- Closes a toy's gear housing and carries the wheel shaft where it comes out.
- Datum: output axis at the motor's mounting face; x toward the motor, z toward the wheel, in mm.
- Case: rim at z 19.6, 1.5 thick. Inside, it is a 43 long slot shape of radius 16, from x 0. Screw posts for 2.2 mm screws stand at (−19, 0) and (48, ±12.5).
- Shaft: Ø5 from z 18.2 outward. The output gear ends at z 18.2. The shaft's other bearing is in the case and holds its Ø4 inner end at about z 2.
- Pins: Ø2, ending at z 20.9, at x 18 and 34.25. The gears on them end at z 18 and 12.5.
- Hull wall: a Ø9.1 seat at z 27.5 to 29.5. The wheel's hub starts at z 33.
- Load: about 6.5 N on the wheel at z 48.
- Indoor dust. 100,000 a year, two per product.

The wheel hangs outside the housing, so its bearing should reach out as far as the wheel allows. I give the lid a nose that ends at z 32, 1 mm short of the hub. It is 8.9 mm across at the tip and passes the hull's seat.

The bore runs from z 18.4 and is tightest, 5.15 mm, at the outer end, where the load of about 10 N bears. PA6 with grease runs well on steel there, and the mould forms the bore with one pin.

The plate is 1.5 mm thick. A rim 1.2 mm deep enters the case with 0.1 mm of play and brings the bearings into line. Three bosses reach down to 0.2 mm from the gears, which limits their float. The two over the pins have holes of 2.1 mm, closed outside, so the pins cannot walk out and dust cannot get in.

The part in build123d (millimetres):

```python
"""Gear lid."""

import math
from build123d import *

DRAFT = 0.75
RUN, CLOSE, SNUG = 0.2, 0.15, 0.1  # play of a moulded running fit, of a larger journal or two halves in line, and of a fit that holds gears in mesh
LEAD_IN = 0.4
BIG, SMALL = 2.6, 2.2  # tapping screws
CLEAR = {BIG: 2.9, SMALL: 2.5}
BOSS = {BIG: 5.2, SMALL: 4.4}
SHAFT_D = 5
PIN_D = 2
FINE, COARSE = 0.5, 0.6
FINE_TEETH, COMPOUND_TEETH, COARSE_TEETH, OUTPUT_TEETH = 11, 54, 10, 50  # track drive
SECOND_X = COARSE * (COARSE_TEETH + OUTPUT_TEETH) / 2
FINE_CENTRES = FINE * (FINE_TEETH + COMPOUND_TEETH) / 2
FIRST_X = SECOND_X + FINE_CENTRES
CASE_WALL, CASE_R, CASE_SPAN, CASE_TOP, NOSE_D, NOSE_END = 1.5, 16, 43, 19.6, 9, 32
FIRST_Z = (4, 7, 12.5)
SECOND_Z = (8, 11.5, 18)
OUTPUT_Z = (12.2, 13, 17.5, 18.2)
DRIVE_PIN = (0.9, 20)  # start and length
LID_SCREWS = [(-19, 0), (48, 12.5), (48, -12.5)]


def lean(height, angle=DRAFT):
    return abs(height) * math.tan(math.radians(angle))


def cone(at, start, end, d_start, d_end, plane=Plane.XY):
    base = Plane(plane.from_local_coords((at[0], at[1], start)), plane.x_dir, plane.z_dir * math.copysign(1, end - start))
    if d_start == d_end:
        return Solid.make_cylinder(d_start / 2, abs(end - start), base)
    return Solid.make_cone(d_start / 2, d_end / 2, abs(end - start), base)


def rod(at, start, end, d, plane=Plane.XY):
    return cone(at, start, end, d, d, plane)


def boss(at, root, tip, d, plane=Plane.XY):
    """A round boss, d across at its tip."""
    return cone(at, root, tip, d + 2 * lean(tip - root), d, plane)


def lead_in(at, mouth, floor, d):
    """The chamfer at the mouth of a hole, d across, that runs toward floor."""
    return cone(at, mouth, mouth + math.copysign(LEAD_IN + 0.1, floor - mouth), d + 2 * LEAD_IN, d - 0.2)


def pin_hole(at, mouth, floor, d):
    """A straight hole with its chamfer."""
    return rod(at, mouth, floor, d).fuse(lead_in(at, mouth, floor, d))


def case_outline(grow=0):
    radius = CASE_R + grow
    return Face(Wire([Edge.make_line((0, -radius), (CASE_SPAN, -radius)), Edge.make_three_point_arc((CASE_SPAN, -radius), (CASE_SPAN + radius, 0), (CASE_SPAN, radius)),
                      Edge.make_line((CASE_SPAN, radius), (0, radius)), Edge.make_three_point_arc((0, radius), (-radius, 0), (0, -radius))]))


with BuildPart() as lid:
    with BuildSketch(Plane.XY.offset(CASE_TOP)):
        add(case_outline(CASE_WALL))
        with Locations(LID_SCREWS[0]):
            Circle(BOSS[SMALL] / 2 + 0.3)
    extrude(amount=CASE_WALL)
    with BuildSketch(Plane.XY.offset(CASE_TOP)):
        add(case_outline(-0.1))
    extrude(amount=-1.2)
    chamfer(lid.faces().sort_by(Axis.Z)[0].edges(), LEAD_IN)
    with BuildSketch(Plane.XY.offset(CASE_TOP)):
        add(case_outline(-1.2))
        with Locations(LID_SCREWS):
            Circle(BOSS[SMALL] / 2 + 1.2)
    extrude(amount=-1.2, mode=Mode.SUBTRACT)
    add([boss((0, 0), CASE_TOP, NOSE_END, NOSE_D - 0.1), boss((0, 0), CASE_TOP, OUTPUT_Z[3] + RUN, NOSE_D)])
    add([boss((x, 0), CASE_TOP + CASE_WALL / 2, tip, 4.4) for x, z in ((SECOND_X, SECOND_Z[2]), (FIRST_X, FIRST_Z[2])) for tip in (z + RUN, sum(DRIVE_PIN) + CASE_WALL)])
    holes = [boss((0, 0), OUTPUT_Z[3], NOSE_END, SHAFT_D + CLOSE), lead_in((0, 0), NOSE_END, 0, SHAFT_D + CLOSE), *[rod(at, CASE_TOP, NOSE_END, CLEAR[SMALL]) for at in LID_SCREWS]]
    add(holes + [pin_hole((x, 0), start + RUN, sum(DRIVE_PIN) + RUN, PIN_D + SNUG) for x, start in ((SECOND_X, SECOND_Z[2]), (FIRST_X, FIRST_Z[2]))], mode=Mode.SUBTRACT)

result = lid.part
```
